- One of 54 links in an endless robot track; 216,000 a year.
- Datum: its own hinge axis at the track's inner edge; x across the track, y to the next hinge at 8.2 mm, z toward the floor.
- Hinge pin: 1.3 mm shank, 39 mm long, with a 1.55 mm gripping collar over the first 3 mm. Each joint must bend 18 degrees inward.
- Sprocket: 20 teeth; tooth rings at x = 0.5 to 2.5 and 29 to 31.5, gullets of 1.7 mm radius. The outer ring guides the track with 0.5 mm of float.
- Wheels: discs of 24.25 mm radius roll on the inner side at z = -1.6. Their facing sides are at x = 6 and 23, and the link must stay on them.
- Loads: 23 N pull at stall; 25 N from a wheel.
- Must grip indoor floors and be replaceable singly.

A die casting in zinc gives hinge, grip and guidance in one piece, and at this volume the die is soon paid for. It parts at the hinge plane, with two slides coring the pin holes.

Four tapering fingers reach into the next link's notches with 0.2 mm of play. The hinge is 39.5 mm wide, and a ribbed tab brings the link to 43 mm. The knuckles are 3.2 mm across, so 0.85 mm of metal surrounds the hole where the collar grips.

Holes of 1.5 mm let the joint swing. The fingers' holes sit 0.1 mm short of the pitch, so that under pull the play is taken up and the pitch is 8.2 mm.

A cleat 2 mm thick stands over the hinge for grip, its top 4 mm from the axis. Two horns, 4.5 mm high, run between the wheel's discs with 0.3 mm to spare. A 3.5 mm window takes the outer teeth.

Pockets leave a 1 mm floor and ribs of about 0.8 mm. The pin holes have no draft.

The part in CadQuery (millimetres):

```python
"""Link."""

import cadquery as cq

PITCH, KNUCKLE_R, LINK_W, TRACK_W, TAB_W = 8.2, 1.6, 39.5, 43, 4.4
FINGERS = [(5.4, 2.8), (14.2, 4.6), (24.2, 2.8), (35, 4)]  # middle, width at the tip
FLARE, RIB, FLOOR, LINK_PLAY, DRAFT = 1, 0.8, 1, 0.2, 1
CLEAT_H, CLEAT_T, CLEAT_SLOPE, CLEAT_NOTCHES = 4, 2, 2.5, (8.5, 19, 28)
TAB_POCKETS = [((38.6, 3.4), (41.4, 5.3), (38.6, 5.3)), ((39.2, 2.8), (42.2, 2.8), (42.2, 4.9))]
HORNS, HORN_H, HORN_T, HORN_L = (7.2, 21.8), 4.5, 1.8, 3.6
PIN_HOLE = 1.5
PIN_D = 1.3
HOLE_SHIFT = (PIN_HOLE - PIN_D) / 2  # holes lie against the pins, so a pulled track has the sprocket's pitch
WINDOW_X, WINDOW_END = (28.5, 32), 5.7  # its sides guide the track on the outer teeth, with 0.5 of play each way
WINDOW_RIB_Y, WINDOW_RIB_W = 6.35, 1.1


def make_cleat():
    section = cq.Sketch().trapezoid(CLEAT_T, CLEAT_H - 1, 85)
    cleat = cq.Workplane("YZ", origin=(0, 0, (CLEAT_H + 1) / 2)).placeSketch(section).extrude(LINK_W)
    outline = (
        cq.Workplane("XZ", origin=(0, CLEAT_T, 0))
        .polyline([(0, 0), (LINK_W, 0), (LINK_W, 1.8), (LINK_W - CLEAT_SLOPE, CLEAT_H), (CLEAT_SLOPE, CLEAT_H), (0, 1.8)])
        .close()
        .extrude(2 * CLEAT_T)
        .edges("|Y")
        .edges(">Z")
        .fillet(2)
    )
    notch = cq.Sketch().trapezoid(3.2, 0.8, 45, angle=180)
    for x in CLEAT_NOTCHES:
        outline = outline.cut(
            cq.Workplane("XZ", origin=(x, CLEAT_T, CLEAT_H)).placeSketch(notch).extrude(2 * CLEAT_T)
        )
    return cleat.intersect(outline)


def make_horn():
    side = cq.Sketch().trapezoid(HORN_L, HORN_H, 82, angle=180)
    front = cq.Sketch().trapezoid(HORN_T, HORN_H, 86, angle=180)
    horn = (
        cq.Workplane("YZ", origin=(-HORN_T, 0, -HORN_H / 2))
        .placeSketch(side)
        .extrude(2 * HORN_T)
        .edges("|X")
        .edges("<Z")
        .fillet(0.9)
    )
    return horn.intersect(
        cq.Workplane("XZ", origin=(0, HORN_L, -HORN_H / 2)).placeSketch(front).extrude(2 * HORN_L)
    )


r, gap = KNUCKLE_R, KNUCKLE_R + LINK_PLAY
neck = PITCH - gap
first, third, last = FINGERS[0][0], FINGERS[2][0], FINGERS[3][0]

# Four tapering fingers and the sides of the tooth window
stems = cq.Workplane("XY")
flares = cq.Workplane("XY")
for x, w in FINGERS:
    stems = stems.moveTo(x - w / 2, 0).rect(w, PITCH + gap, centered=False)
    # the flare runs on at its slope into the stem
    end = w / 2 - FLARE * (PITCH - neck) / (neck - r)
    side = [(w / 2 + FLARE, -gap), (w / 2 + FLARE, r), (end, PITCH)]
    flares = flares.polyline([(x + u, y) for u, y in side] + [(x - u, y) for u, y in side[::-1]]).close()
fingers = stems.extrude(gap, taper=DRAFT).union(flares.extrude(gap, taper=DRAFT))
link = fingers.union(fingers.mirror("XY"))

window = cq.Workplane("XY")
for left, right in ((third, WINDOW_X[0]), (WINDOW_X[1], last)):
    window = window.moveTo(left, -gap).rect(right - left, gap + WINDOW_END, centered=False)
link = link.union(window.extrude(-gap, taper=DRAFT))

# Floor and cross ribs between the fingers
link = link.union(
    cq.Workplane("XY", origin=(first, -gap, -gap))
    .box(third - first, gap + neck - 0.1, FLOOR + LINK_PLAY, centered=False)
)
link = link.union(
    cq.Workplane("XY", origin=(first, neck - 0.1 - RIB, -gap))
    .box(third - first, RIB, gap + 1, centered=False)
)

link = link.intersect(
    cq.Workplane("YZ", origin=(0, PITCH / 2, 0)).slot2D(PITCH + 2 * r, 2 * r).extrude(LINK_W)
)

# the knuckle bar carries the cleat
bar = cq.Workplane(cq.Plane(origin=(0, 0, 0), xDir=(0, 0, 1), normal=(1, 0, 0))).circle(r).extrude(LINK_W)
link = link.union(bar.union(make_cleat()))

tab = cq.Sketch().rect(TRACK_W - last, TAB_W).vertices().fillet(0.4)
link = link.union(
    cq.Workplane("XY", origin=((last + TRACK_W) / 2, PITCH / 2, 0)).placeSketch(tab).extrude(-r, taper=DRAFT)
)
link = link.union(
    cq.Workplane("XZ", origin=(0, PITCH / 2 + TAB_W / 2, 0))
    .polyline([(last, 0), (TRACK_W - 1, 0), (LINK_W - CLEAT_SLOPE, r), (last, r)])
    .close()
    .extrude(RIB)
)

# this rib is bevelled, so that the teeth bear only on the knuckle
window_rib = cq.Sketch().trapezoid(WINDOW_RIB_W, RIB, 65, angle=180)
link = link.union(
    cq.Workplane("YZ", origin=(third, WINDOW_RIB_Y, r - RIB / 2)).placeSketch(window_rib).extrude(last - third)
)

pockets = cq.Workplane("XY", origin=(0, 0, r))
for x, w in FINGERS:
    side = [(w / 2 + 0.1, r), (w / 2 - RIB, neck)]
    pockets = pockets.polyline([(x + u, y) for u, y in side] + [(x - u, y) for u, y in side[::-1]]).close()
for corners in TAB_POCKETS:
    pockets = pockets.polyline(corners).close()
link = link.cut(pockets.extrude(FLOOR - 2 * r, taper=DRAFT))

# Notches for the fingers of the link behind
notches = cq.Workplane("XY", origin=(0, 0, -gap))
for x, w in FINGERS:
    notches = notches.moveTo(x, 0).rect(w + 2 * LINK_PLAY + 0.1, 2 * gap + 0.1)
link = link.cut(notches.extrude(2 * gap, taper=DRAFT))

horn = make_horn()
for x in HORNS:
    link = link.union(horn.translate((x, PITCH / 2, -r)))

# ejector pads
link = link.cut(
    cq.Workplane("XY", origin=(0, 0, -r))
    .pushPoints([(x, PITCH / 2) for x, _ in FINGERS[1:]])
    .circle(1.3)
    .extrude(0.1)
)

# Pin holes: the knuckles on the collar's side, the outer knuckles, the fingers
for start, end, y in ((0, third, 0), (third, LINK_W, HOLE_SHIFT), (0, LINK_W, PITCH - HOLE_SHIFT)):
    link = link.cut(cq.Workplane("YZ", origin=(start, y, 0)).circle(PIN_HOLE / 2).extrude(end - start))

result = link
```
